Design the removable floor that carries two motor drivers under a mobile robot, so fitters can lower them out. One per robot, 300 a year.

Positions are ahead of the wheel axis and left or right of the middle. It closes a bay in a steel tray whose underside is 32 mm above the floor. The bay is 184 mm wide from 54 (the tray's open edge) to 200, then 108 wide to 256. The tray has M4 threads at (70, ±101), (160, ±101) and (264, ±25).

The drivers stand on it, inside the bay: 0.43 kg with M4 screws at (108, ±80), and 0.15 kg with screws at (215, ±45). Nothing can be held under them while they are screwed down.

Castors need clear circles of 148 mm about (288, ±135). Keep everything at least 20 mm above the floor. Dry hall.

The load is under 1 kg, so threads and room decide the plate, not strength. It is flat 4 mm S235, laser-cut: thick enough to tap M4 for the drivers, so no nuts are needed underneath. It hangs under the tray on six screws through 4.5 mm holes, and its lower face is 28 mm above the floor.

The outline follows the bay in two steps. It is 218 mm wide up to 206 ahead of the axis, which laps the tray by 17 mm a side for the screws. Then it narrows to 120 mm and ends at 273. A plate of full width to the end would come to about 32 mm from the castors' swivel axes, where 74 are needed. The narrow end keeps about 78 mm.

All outer corners are rounded to 6 mm, since fitters handle it from below.

CAD program (FreeCAD, mm):

```python
"""Driver plate. Ahead is -x, with the wheel axis at x = 0; the plate's lower face is at z = 0."""

import FreeCAD as App
import Part
from FreeCAD import Vector

SIDES = (-1, 1)  # left and right, or front and rear
CLEAR = {3: 3.4, 4: 4.5, 5: 5.5, 6: 6.6, 8: 9.0}
TRAY_T = 4
TRAY_X = 54
DRIVER_BAYS = [(200, 184), (256, 108)]
BAY_LAP = 17
DRIVER_BOLTS = [(x, side * y) for x, y in ((-70, 101), (-160, 101), (-264, 25)) for side in SIDES]
# length along y, then the centre's x and y
UNITS = {
    "Wheel driver": (150, -108, 0),
    "Lift driver": (80, -215, 0),
}
EAR = 10


def holes(d, points):
    """Cylinders for round holes through the plate."""
    return [Part.makeCylinder(d / 2, TRAY_T + 2, Vector(x, y, -1)) for x, y in points]


def unit_screws():
    return [(x, y + side * (length + EAR) / 2) for length, x, y in UNITS.values() for side in SIDES]


(near, wide), (far, narrow) = DRIVER_BAYS
half = [(-TRAY_X, wide / 2 + BAY_LAP), (-near - 6, wide / 2 + BAY_LAP), (-near - 6, narrow / 2 + 6), (-far - BAY_LAP, narrow / 2 + 6)]
outline = half + [(x, -y) for x, y in half[::-1]]
profile = Part.makePolygon([Vector(x, y, 0) for x, y in outline + outline[:1]])
plate = Part.Face(profile).extrude(Vector(0, 0, TRAY_T))
corners = [e for e in plate.Edges if e.BoundBox.ZLength > TRAY_T / 2]
plate = plate.makeFillet(6, corners)
plate = plate.cut(holes(CLEAR[4], DRIVER_BOLTS) + holes(4, unit_screws()))

result = plate
Part.show(result)
```
